This part takes a gearmotor's output shaft out through its lid under water. Heights are from the lid's outer face, positive outward.

- Shaft: 8 mm, 44 rpm. The pulley begins at +6. At the inner end, the shaft's 14 mm thrust washer must be stopped at -18.5, level with the gear plate's inner face.
- Plain bearing sleeve: 17.03 mm outside, 8.5 long, pressed in as far out as possible. It carries about 190 N.
- Two lip seals, 8 x 16 x 5, directly behind the sleeve.
- Lid: bore 22.6 mm, whose hub ends at -10 and must be supported there. The joint must be watertight.
- Retaining fork: 1.2 mm thick, slot 19.8 mm wide, lying from +1.2 to +2.4.
- Gear plate: outer face at -16, 2.5 thick, with a 20 mm locating hole and three 3.4 mm holes on a 29 mm circle.
- Chlorinated water at 3 m reaches the outer end.
- Yearly need: 10,000.

Everything here is round and must share one axis, so I turn it from brass bar, with body, grooves and bores in one chucking.

- The 22.5 mm body has 0.05 mm of clearance all round in the lid. Two grooves of 19.4 mm take 2 mm O-rings, squeezed 20% in the 1.6 mm left to them.
- The fork's groove is 1.5 mm wide, with a 0.45 mm chamfer above it that draws the fork in.
- A 36 mm flange, 6 mm thick, carries the lid's hub on its front and three M3 threads. A 19.97 mm spigot centres it in the plate, and the spigot's end, bored 9 mm for the shaft, stops the thrust washer.
- Inside, a 17 mm H7 seat holds the sleeve by its press fit, then a 16 mm bore takes both seals.

The wall between the outer ring groove and the sleeve's seat is 1.2 mm, the thinnest place. CW617N cuts well, but its wet head can lose zinc in pool water, so it needs a soak test.

CAD program (build123d, mm):

```python
"""Bushing."""

from math import cos, radians, sin
from build123d import *

DOWN = (Align.CENTER, Align.CENTER, Align.MAX)


def polar(radius, angle, centre=(0, 0)):
    return (centre[0] + radius * cos(radians(angle)), centre[1] + radius * sin(radians(angle)))


HUB_END = -10
REST_RIB_H = 1.2
CLIP_T = 1.2
BUSH_D, BUSH_TOP, BUSH_BORE = 22.5, 5, 9
CLIP_GROOVE_D, CLIP_GROOVE = 19.5, (REST_RIB_H - 0.2, REST_RIB_H + CLIP_T + 0.1)
CLIP_LEAD_IN = 0.45  # chamfer under the head, which draws the fork into the groove
RING_GROOVE_D, RING_GROOVE_W, RING_Z = 19.4, 2.6, (-2, -5.8)  # for O-rings 19 x 2
BUSH_SHOULDER, BUSH_FLANGE_D, BUSH_FLANGE_T, BUSH_SPIGOT_D, BUSH_PCD = HUB_END, 36, 6, 20, 29
BUSH_SCREW_ANGLE = 100  # as in the gear plate, where it keeps the screws' heads clear of a gear behind the plate
BUSH_SCREWS = [polar(BUSH_PCD / 2, BUSH_SCREW_ANGLE + 120 * k) for k in range(3)]
SLEEVE_D = 17
SLEEVE_L = 8.5
SLEEVE_TOP = 4.2
SEAL_D = 16
SEAL_SEAT = -15
SPIGOT_PLAY = 0.03
PLATE_T = 2.5
FRONT_PLATE = BUSH_SHOULDER - BUSH_FLANGE_T - PLATE_T  # z of its inner face
M3 = 3


def turned(*points):
    """A half section (radius, z) to revolve about z."""
    with BuildSketch(Plane.XZ) as s:
        Polygon(*points, align=None)
    return s.sketch


def bushing_outside():
    """(radius, z) from the head's face to the spigot's end."""
    r, flange, spigot, back = BUSH_D / 2, BUSH_FLANGE_D / 2, (BUSH_SPIGOT_D - SPIGOT_PLAY) / 2, BUSH_SHOULDER - BUSH_FLANGE_T
    low, high = CLIP_GROOVE
    clip = [(r, high + CLIP_LEAD_IN), (r - CLIP_LEAD_IN, high), (CLIP_GROOVE_D / 2, high), (CLIP_GROOVE_D / 2, low), (r, low)]
    grooves = [(RING_GROOVE_D / 2, z + RING_GROOVE_W / 2, z - RING_GROOVE_W / 2) for z in RING_Z]
    return [(r - 0.6, BUSH_TOP), (r, BUSH_TOP - 0.6), *clip, *[q for root, a, b in grooves for q in ((r, a), (root, a), (root, b), (r, b))],
            (r, BUSH_SHOULDER), (flange - 0.4, BUSH_SHOULDER), (flange, BUSH_SHOULDER - 0.4), (flange, back + 0.4), (flange - 0.4, back), (spigot, back), (spigot, FRONT_PLATE + 0.4), (spigot - 0.4, FRONT_PLATE)]


def bushing_inside():
    """(radius, z) from the head's face inward: the sleeve's seat, the seals' seat, the shaft's way."""
    sleeve, seal, step = SLEEVE_D / 2, SEAL_D / 2, SLEEVE_TOP - SLEEVE_L
    return [(sleeve + 0.3, BUSH_TOP), (sleeve, BUSH_TOP - 0.5), (sleeve, step), (seal + 0.2, step), (seal, step - 0.5), (seal, SEAL_SEAT), (BUSH_BORE / 2, SEAL_SEAT), (BUSH_BORE / 2, FRONT_PLATE)]


with BuildPart() as p:
    revolve(turned(*bushing_outside(), *bushing_inside()[::-1]))
    with Locations(*[(x, y, BUSH_SHOULDER) for x, y in BUSH_SCREWS]):
        Cylinder(M3 / 2, BUSH_FLANGE_T, align=DOWN, mode=Mode.SUBTRACT)

result = p.part
```
